- Motor half of the gear case for a robot vacuum's side brush; 60,000 a year.
- Datum: the motor's face and axis, x toward the output, z into the gears; mm.
- Motor: boss 6.4 x 1.6 high; M2.5 threads at (0, ±8.5).
- Gears begin at z 2.2. Fixed pins of 2 x 10, starting at z 0.6, at x 14.4 and 31.2, carry wheels of 22.4 and 26.2 across. The output wheel, 30.4 across, turns at x 50.1 on a 7 mm journal from z 0 to 2.2.
- Tray: closes the case at z 5.5, with recesses 4.75 x 1.1 deep round its screws at (14.4, ±15.3), (69.4, 0) and (38.5, 15.8).
- The first three screws, ST2.2 x 13, go on into the robot's floor at z 11; the fourth, ST2.2 x 6.5, holds the tray until then.
- Peak 0.12 N m at the output: 11 N on the second pin.

This half has to keep motor, pins and output in line, so all their seats are in one moulding. Nylon also serves as the bearing for the output's journal, in a 7.2 mm hole with a raised boss.

The outline follows the gears: overlapping round rooms, 0.6 mm larger in radius than the three wheels, with walls and floor of 1.6 mm. Under the motor's screws the floor is 1.4 mm. A 6.5 mm hole centres the motor by its boss.

The pins are pressed into small bosses that end at z 2.1, just below the gears. Each is gripped over 1.2 mm; the tray holds the other end, so the 11 N doesn't rest on the short grip alone.

Spigots of 4.6 mm round the screws enter the tray's recesses and line up the two halves. The three long screws have their heads sunk 3.3 mm, to reach the floor's bosses. The fourth hole is a pilot, so the drive can be greased, closed and run before it is mounted.

The part in build123d (millimetres):

```python
"""Side gear case."""

import math
from functools import cache
from build123d import *

DRAFT = 1
SLIGHT = 0.6
SMALL_PILOT = 1.7
SMALL_CLEAR = 2.6
LEVEL = 2.2
WHEEL_PINION, FIRST_WHEEL = (14, 0.5, 0.3), (28, 0.5, -0.3)
PINION_6, SECOND_WHEEL = (12, 0.6, 0.3), (36, 0.6, -0.3)
PINION_7, THIRD_WHEEL, OUTPUT_WHEEL = (12, 0.7, 0.3), (36, 0.7, -0.3), (42, 0.7, -0.3)
PIN_D = 2
PIN_FLOOR = 0.6
TIGHT = 0.04
SNUG = 0.03
CASE_WALL = 1.6
CASE_SPLIT = 5.5
CASE_BOSS = 7
MOTOR_ROOM = 11.4
SPIGOT = (4.6, 1)
SIDE_MOTOR = (32, 19.5, 6.4, 1.6, 2, 8, 8.5, 3)
MOTOR_SCREW = 2.5
MOTOR_SEAT = 1.4
SIDE_MOTOR_TURN = 90
SIDE_SINK = 3.3


def polar(r, angle, about=(0, 0)):
    return about[0] + r * math.cos(math.radians(angle)), about[1] + r * math.sin(math.radians(angle))


def slope(angle):
    return math.tan(math.radians(angle))


def centres(pinion, wheel):
    return (pinion[0] + wheel[0]) * pinion[1] / 2


def tip(gear):
    return gear[1] * (gear[0] / 2 + 1 + gear[2])


WHEEL_STAGES = ((WHEEL_PINION, FIRST_WHEEL), (PINION_6, SECOND_WHEEL), (PINION_7, THIRD_WHEEL), (PINION_7, OUTPUT_WHEEL))
SIDE_STAGES = WHEEL_STAGES[1:]
SIDE_AXES = [(sum(centres(*stage) for stage in SIDE_STAGES[:k]), 0) for k in range(4)]
SIDE_CASE_SCREWS = ((SIDE_AXES[1][0], 15.3), (SIDE_AXES[1][0], -15.3), (SIDE_AXES[3][0] + 19.3, 0))
SIDE_CLOSER = (38.5, 15.8)


def outline(*corners, inset=0):
    """A polygon; a corner's third number is its radius."""
    with BuildSketch() as plan:
        Polygon(*[c[:2] for c in corners], align=None)
        for x, y, r in (c for c in corners if len(c) > 2):
            fillet(plan.vertices().sort_by_distance((x, y, 0))[0], r)
        if inset:
            offset(amount=-inset, kind=Kind.INTERSECTION)
    return plan.sketch


def rounds(d, z0, z1, *at, draft=DRAFT, on=Plane.XY):
    """Round solids of diameter d at z0 that narrow toward z1 by the draft."""
    long, way = abs(z1 - z0), (0, 0, math.copysign(1, z1 - z0))
    planes = [Plane((*p, z0), x_dir=(1, 0, 0), z_dir=way) for p in at or [(0, 0)]]
    solids = [Solid.make_cone(d / 2, d / 2 - long * slope(draft), long, p) if draft else Solid.make_cylinder(d / 2, long, p) for p in planes]
    return [s.moved(on.location) for s in solids]


def turned(*profile, at=(0, 0)):
    """A profile of (radius, z), revolved about an upright axis."""
    return [Solid.revolve(outline(*profile).face().moved(Plane.XZ.location), 360, Axis.Z).moved(Pos(*at))]


def boss(*args, **words):
    add(rounds(*args, **words))


def hole(*args, draft=0, **words):
    add(rounds(*args, draft=draft, **words), mode=Mode.SUBTRACT)


def remove(solids):
    add(solids, mode=Mode.SUBTRACT)


def pilots(d, top, bottom, *at):
    """Cored, tapering pilot holes with a lead-in; they have their size 4 below the mouth."""
    way = math.copysign(1, bottom - top)
    wall = [(d / 2 + (4 - abs(z - top)) * slope(SLIGHT), z) for z in (top + 0.5 * way, bottom)]
    return [s for p in at or [(0, 0)] for s in turned((0, top - way), (d / 2 + 0.4, top - way), (d / 2 + 0.4, top), *wall, (0, bottom), at=p)]


def press_seat(d, top, bottom, land, at=(0, 0), tight=TIGHT):
    """A seat that grips a part of diameter d by a straight land at its bottom, behind a tapering lead-in."""
    way, r = math.copysign(1, bottom - top), (d - tight) / 2
    return turned((0, top - way), (r + 0.15, top - way), (r + 0.15, top), (r, bottom - way * land), (r, bottom), (0, bottom), at=at)


def rooms(axes, stages):
    """Each axis of a train with the radius that its gear needs."""
    return list(zip(axes, (MOTOR_ROOM, *[tip(wheel) + 0.6 for _, wheel in stages])))


def case_half(axes, stages, screws, motor, screw_angle, extras=()):
    """The half that carries the motor and the gears' pins, which are pressed in; spigots round the screws locate the cover. z = 0 is the motor's face."""
    with BuildPart() as case:
        add([*[s for at, r in rooms(axes, stages) for s in rounds(2 * (r + CASE_WALL), 0, CASE_SPLIT, at)], *rounds(CASE_BOSS, 0, CASE_SPLIT, *screws), *extras])
        remove([s for at, r in rooms(axes, stages) for s in rounds(2 * r, CASE_SPLIT, CASE_WALL, at)])
        hole(2 * MOTOR_ROOM - 0.4, MOTOR_SEAT, 3)
        boss(4.6, 1, LEVEL - 0.1, *axes[1:-1], draft=0)
        remove([s for at in axes[1:-1] for s in press_seat(PIN_D, LEVEL - 0.1, PIN_FLOOR, 1.2, at, SNUG)])
        d, high = SPIGOT
        add([s for at in screws for s in turned((0, CASE_SPLIT), (d / 2, CASE_SPLIT), (d / 2, CASE_SPLIT + high - 0.3), (d / 2 - 0.3, CASE_SPLIT + high), (0, CASE_SPLIT + high), at=at)])
        hole(motor[2] + 0.1, -1, 3)
        hole(MOTOR_SCREW + 0.3, -1, 3, polar(motor[6], screw_angle), polar(-motor[6], screw_angle))
    return case.part


@cache
def make_side_gear_case():
    with BuildPart() as case:
        add(case_half(SIDE_AXES, SIDE_STAGES, (*SIDE_CASE_SCREWS, SIDE_CLOSER), SIDE_MOTOR, SIDE_MOTOR_TURN))
        remove(pilots(SMALL_PILOT, CASE_SPLIT + SPIGOT[1], -1, SIDE_CLOSER))
        boss(10, 1, LEVEL - 0.1, SIDE_AXES[-1], draft=0)
        hole(7.2, -1, 3, SIDE_AXES[-1])
        hole(SMALL_CLEAR, -1, 7, *SIDE_CASE_SCREWS)
        hole(4.6, SIDE_SINK, -1, *SIDE_CASE_SCREWS, draft=-DRAFT)
    return case.part


result = make_side_gear_case()
```
